Design the column that carries a robot arm's shoulder. Heights run from the mounting face, x forward from the shoulder axis.

It bolts down with M12 at x −145 and 55, y ±100, and two 8 mm dowels at (15, −100) and (−105, 100). On top, a 142 mm gear and its 16 mm motor flange stack on a seat at height 284, held by twelve M5 on a 132 mm circle. The motor hangs below to height 162 and needs a 110 mm way. A stop block stands on a level deck at 317, on the 94 mm radius behind the axis: two M10 at ±6° and two 12 mm dowels at ±16.5° from straight back. Cover panels close the rear at x −170, with M4 at y ±64 and heights 12, 171, 187 and 308. A 2 mm floor plate closes the underside from within a 5 mm recess, with M4 at (−140, ±67), (−10, ±67) and (67, 0). Two M10 lifting eyes go in the deck at (−146, ±55). Earth wires go to two M4 just inside the rear opening and to an M5 in the foot at (−120, 100).

Loads are 550 N·m of tilt, 395 N·m of twist, and 60 kN on the block in a crash. Cables and plugs share the inside. Indoor use; 300 a year.

The part has to be stiff, hollow and open at the back, with seats at several heights. At 300 a year that is a sand casting, and iron gives stiffness in 8 mm walls. It is cast on its side round one core, which leaves through the floor and the rear window; the foot's front and upper face have 1.1° of draft.

Metal goes where load enters. The gear's ledge is 16 mm thick, so the twelve M5 have full threads. The deck is 14 mm, for the stop block's screws and dowels. The gear's bore and ledge are machined from above, so one 142 mm bore takes both: it centres the gear, and the gear centres the flange.

The foot is 230 mm wide. Its underside is relieved by 1.5 mm between x −112 and 32, so it bears under the bolts and can't rock on its middle. Its upper face slopes with the draft, so each bolt gets a milled level seat. The worst twist, 60 × 0.094 = 5.6 kN·m in a crash, falls on bolts and dowels together.

The part in FreeCAD (millimetres):

```python
"""Base."""

import math

import FreeCAD as App
import Part
from FreeCAD import Vector

PITCH = {3: 0.5, 4: 0.7, 5: 0.8, 6: 1.0, 8: 1.25, 10: 1.5, 16: 2.0}  # ISO 261
LEAD_IN = 0.5


class Holes:
    """Like holes, sunk into a face whose normal points out of the metal."""

    def __init__(self, face, points, d, depth, tapped=False, through=False):
        self.face = face
        self.points = points
        self.d = d
        self.depth = depth
        self.tapped = tapped
        self.through = through


def circle_of(pcd, count, start=0.0, x=0.0):
    return [(x + pcd / 2 * math.cos(a), pcd / 2 * math.sin(a)) for a in (math.radians(start + 360 * k / count) for k in range(count))]


def both_sides(xs, y):
    return [(x, side * y) for x in xs for side in (1, -1)]


def top(z):
    return App.Placement(Vector(0, 0, z), App.Rotation())


def underside(z):
    return App.Placement(Vector(0, 0, z), App.Rotation(Vector(1, 0, 0), 180))


def back(x):
    """A face that looks to the rear; its points are (height, y)."""
    return App.Placement(Vector(x, 0, 0), App.Rotation(Vector(0, 1, 0), -90))


def flank(y):
    """A face that looks along -y; its points are (x, height)."""
    return App.Placement(Vector(0, y, 0), App.Rotation(Vector(1, 0, 0), 90))


def tan(degrees):
    return math.tan(math.radians(degrees))


J1_GEAR_D, J1_GEAR_HEIGHT, J1_RING_PCD = 142, 42, 132
RING_SCREWS = 12
GEAR_RECESS = 2
BASE_BACK, BASE_R, BASE_DRAFT, DECK_Z = -170, 80, 1, 317
HEAD_R, WAIST_Z, HEAD_FROM, HEAD_Z = 78, 264, 290, 324.5
FOOT_FRONT, FOOT_WIDTH, FOOT_T, FOOT_CORNER = 84, 230, 19, 18
FOOT_RELIEF, FOOT_RELIEF_DEPTH = (-112, 32), 1.5
BOLT_SEAT_Z, BOLT_SEAT_R, BOLT_SEAT_Y, BOLT_SEAT_CUT = 17, 40, 126, 4  # a level seat at each corner of the foot
BASE_WALL, DECK_T, BACK_WALL, LEDGE_T, MOTOR_WAY = 8, 14, 16, 16, 116
BACK_WINDOW, BACK_WINDOW_Z = 108, 21
FLOOR_R = 73
FLOOR_BACK = -160
FLOOR_LEDGE = 13
FLOOR_RECESS = 5
ARM_Z = 340
FLANGE_T = 16
J1_GEAR_Z = ARM_Z + GEAR_RECESS - J1_GEAR_HEIGHT
LEDGE_Z = J1_GEAR_Z - FLANGE_T
PANEL_SPLIT = 179
PANEL_SCREW_Y = 64
FOOT_HOLES = Holes(underside(0), both_sides((-145, 55), 100), 13.5, FOOT_T + 1, through=True)  # for M12 on 200 x 200
FOOT_DOWELS = Holes(underside(0), [(15, 100), (-105, -100)], 8, FOOT_T + 1, through=True)  # 8 H7
FOOT_EARTH = Holes(underside(0), [(-120, -100)], 5, FOOT_T + 1, True, True)
FLOOR_TAPS = Holes(underside(FLOOR_RECESS), both_sides((-140, -10), 67) + [(67, 0)], 4, 8, True)
LEDGE_TAPS = Holes(top(LEDGE_Z), circle_of(J1_RING_PCD, RING_SCREWS, 15), 5, LEDGE_T, True, True)
EYE_TAPS = Holes(top(DECK_Z), both_sides((-146,), 55), 10, DECK_T, True, True)
LOWER_PANEL_TAPS = Holes(back(BASE_BACK), both_sides((12, PANEL_SPLIT - 8), PANEL_SCREW_Y), 4, 9, True)
UPPER_PANEL_TAPS = Holes(back(BASE_BACK), both_sides((PANEL_SPLIT + 8, DECK_Z - 9), PANEL_SCREW_Y), 4, 9, True)
EARTH_BOSS, EARTH_BOSS_X, EARTH_BOSS_Y, EARTH_BOSS_STOCK, EARTH_SEAT_WIDTH = (134, 168), (-157, -139), 38, 2, 16  # just inside the back window
EARTH_TAPS = Holes(back(EARTH_BOSS_X[0] + EARTH_BOSS_STOCK), [(z, EARTH_BOSS_Y + 7) for z in (EARTH_BOSS[0] + 8, EARTH_BOSS[1] - 8)], 4, 10, True)  # on a bare seat
PLATE_RIVETS = Holes(flank(-BASE_R), [(x, z) for x in (-116, -52) for z in (32, 69)], 2.5, 5)  # for the rating plate
J1_PIN_X = 94
BLOCK_R = J1_PIN_X
DOWEL_D = 12
BLOCK_SCREWS, BLOCK_DOWELS = ([circle_of(2 * BLOCK_R, 1, 180 + side * angle)[0] for side in (1, -1)] for angle in (6, 16.5))
BLOCK_TAPS = Holes(top(DECK_Z), BLOCK_SCREWS, 10, DECK_T, True, True)
DECK_DOWEL_HOLES = Holes(top(DECK_Z), BLOCK_DOWELS, DOWEL_D + 0.02, DECK_T, through=True)  # a push fit


def drill(part, *sets):
    """Sinks sets of holes into a part; a blind thread has its tap drill three pitches deeper."""
    for holes in sets:
        into = holes.face.Rotation.multVec(Vector(0, 0, -1))
        tools = []
        for x, y in holes.points:
            mouth = holes.face.multVec(Vector(x, y, 0))
            tools.append(Part.makeCylinder(holes.d / 2, holes.depth, mouth, into))
            if holes.tapped and not holes.through:
                pitch = PITCH[holes.d]
                tools.append(Part.makeCylinder((holes.d - pitch) / 2, holes.depth + 3 * pitch, mouth, into))
        part = part.cut(tools)
    return part


def outline(points, face):
    """A closed outline through (x, y) or (x, y, corner radius)."""
    corners = [face.multVec(Vector(p[0], p[1], 0)) for p in points]
    bends = []
    for i, p in enumerate(points):
        corner = corners[i]
        if len(p) < 3:
            bends.append((corner, None, corner))
            continue
        radius = p[2]
        u = (corners[i - 1] - corner).normalize()
        v = (corners[(i + 1) % len(corners)] - corner).normalize()
        half = u.getAngle(v) / 2
        run = radius / math.tan(half)
        middle = corner + (u + v).normalize() * (radius / math.sin(half) - radius)
        bends.append((corner + u * run, middle, corner + v * run))
    edges = []
    for i, (start, middle, end) in enumerate(bends):
        if middle is not None:
            edges.append(Part.Arc(start, middle, end).toShape())
        following = bends[(i + 1) % len(bends)][0]
        if (following - end).Length > 1e-6:
            edges.append(Part.LineSegment(end, following).toShape())
    return Part.Wire(edges)


def prism(points, face, height):
    """An outline drawn out along the normal of its face."""
    return Part.Face(outline(points, face)).extrude(face.Rotation.multVec(Vector(0, 0, height)))


def strip(x0, x1, width, radius, y=0.0):
    """A round-cornered rectangle along x."""
    y0, y1 = y - width / 2, y + width / 2
    return [(x0, y0, radius), (x1, y0, radius), (x1, y1, radius), (x0, y1, radius)]


def d_shape(radius, rear, corner):
    """The base's plan: round about the shoulder axis, square at the rear."""
    return [(rear, -radius, corner), (radius, -radius, radius), (radius, radius, radius), (rear, radius, corner)]


def drafted(radius, rear, z0, z1):
    """The base's plan drawn up with draft on its sides and front, and an upright rear."""
    upper = radius - (z1 - z0) * tan(BASE_DRAFT)
    section = Part.makePolygon([
        Vector(rear, -radius, z0), Vector(rear, radius, z0),
        Vector(rear, upper, z1), Vector(rear, -upper, z1), Vector(rear, -radius, z0)])
    square = Part.Face(section).extrude(Vector(-rear, 0, 0))
    front = Part.makeCone(radius, upper, z1 - z0, Vector(0, 0, z0), Vector(0, 0, 1), 180)
    front = front.rotated(Vector(0, 0, 0), Vector(0, 0, 1), -90)
    return square.fuse(front).removeSplitter()


def base_body():
    """The base's outside."""
    half = FOOT_WIDTH / 2
    fall = half * tan(BASE_DRAFT + 0.1)
    foot = prism([(BASE_BACK, -half), (FOOT_FRONT - fall, -half, FOOT_CORNER), (FOOT_FRONT, 0), (FOOT_FRONT - fall, half, FOOT_CORNER), (BASE_BACK, half)], top(0), 40)
    section = [(-half, 0), (half, 0), (half, FOOT_T), (0, FOOT_T + fall), (-half, FOOT_T), (-half, 0)]
    roof = Part.Face(Part.makePolygon([Vector(-200, y, z) for y, z in section])).extrude(Vector(400, 0, 0))
    body = foot.common(roof).fuse(drafted(BASE_R, BASE_BACK, 0, DECK_Z)).removeSplitter()

    head = Part.makePolygon([
        Vector(0, 0, WAIST_Z), Vector(HEAD_R - 3, 0, WAIST_Z), Vector(HEAD_R, 0, HEAD_FROM),
        Vector(HEAD_R, 0, HEAD_Z), Vector(0, 0, HEAD_Z), Vector(0, 0, WAIST_Z)])
    head = Part.Face(head).revolve(Vector(0, 0, 0), Vector(0, 0, 1), 360)
    body = body.fuse(head).removeSplitter()

    root = [e for e in body.Edges
            if FOOT_T + 0.3 < e.CenterOfMass.z < FOOT_T + fall
            and e.CenterOfMass.x > BASE_BACK + 1
            and all(math.hypot(max(v.X, 0), v.Y) < BASE_R for v in e.Vertexes)]
    return body.makeFillet(3, root)


def base_room(out=1.0):
    """What the base's core leaves hollow; it runs out past the floor and the back."""
    ceiling = DECK_Z - DECK_T
    rear = BASE_BACK + BACK_WALL
    room = drafted(BASE_R - BASE_WALL, rear, FOOT_T, ceiling)
    room = room.makeFillet(5, [e for e in room.Edges if e.CenterOfMass.x < rear + 0.01 and e.Length > 2 * BASE_R])
    room = room.makeFillet(3, [e for e in room.Edges if e.CenterOfMass.z < FOOT_T + 0.01])
    ledge_under = LEDGE_Z - LEDGE_T
    room = room.cut(Part.makeCylinder(HEAD_R - 3, ceiling - ledge_under, Vector(0, 0, ledge_under)))
    room = room.fuse(prism(d_shape(FLOOR_R - FLOOR_LEDGE, FLOOR_BACK + FLOOR_LEDGE, 8), top(-out), FOOT_T + out))
    room = room.fuse(prism(strip(BACK_WINDOW_Z, ceiling, BACK_WINDOW, 8), back(BASE_BACK - out), -BACK_WALL - out))
    room = room.fuse(Part.makeCylinder(MOTOR_WAY / 2, LEDGE_T + 5, Vector(0, 0, ledge_under))).removeSplitter()

    x0, x1 = EARTH_BOSS_X
    z0, z1 = EARTH_BOSS
    flare = (BASE_R - EARTH_BOSS_Y) * tan(2)
    boss = Part.makeLoft([
        outline(strip(x0 - grow, x1 + grow, z1 - z0 + 2 * grow, 3 + grow, (z0 + z1) / 2), flank(y))
        for y, grow in ((EARTH_BOSS_Y, 0), (BASE_R, flare))], True, True)
    return room.cut(boss)


base = base_body().cut(base_room())
base = base.cut(Part.makeCylinder(J1_GEAR_D / 2, HEAD_Z - LEDGE_Z, Vector(0, 0, LEDGE_Z)))
base = base.cut(Part.makeCone(J1_GEAR_D / 2, J1_GEAR_D / 2 + LEAD_IN, LEAD_IN, Vector(0, 0, HEAD_Z - LEAD_IN)))
base = base.cut(prism(d_shape(FLOOR_R, FLOOR_BACK, 10), top(0), FLOOR_RECESS))
base = base.cut(Part.makeBox(FOOT_RELIEF[1] - FOOT_RELIEF[0], FOOT_WIDTH + 10, FOOT_RELIEF_DEPTH, Vector(FOOT_RELIEF[0], -FOOT_WIDTH / 2 - 5, 0)))
for x, y in FOOT_HOLES.points:
    seat_x = x + math.copysign(BOLT_SEAT_R, x)
    seat = strip(seat_x - 2 * BOLT_SEAT_R, seat_x + 2 * BOLT_SEAT_R, 2 * BOLT_SEAT_R, BOLT_SEAT_R, math.copysign(BOLT_SEAT_Y, y))
    base = base.cut(prism(seat, top(BOLT_SEAT_Z), BOLT_SEAT_CUT))
earth_seat = strip(EARTH_BOSS[0] - EARTH_SEAT_WIDTH / 2, EARTH_BOSS[1] + EARTH_SEAT_WIDTH / 2, EARTH_SEAT_WIDTH, EARTH_SEAT_WIDTH / 2, EARTH_TAPS.points[0][1])
base = base.cut(prism(earth_seat, EARTH_TAPS.face, 2 * EARTH_BOSS_STOCK))
base = base.removeSplitter()
base = drill(base, FOOT_HOLES, FOOT_DOWELS, FOOT_EARTH, EARTH_TAPS, FLOOR_TAPS, LEDGE_TAPS, EYE_TAPS, BLOCK_TAPS, DECK_DOWEL_HOLES, LOWER_PANEL_TAPS, UPPER_PANEL_TAPS, PLATE_RIVETS)

result = base.removeSplitter()
Part.show(result)
```
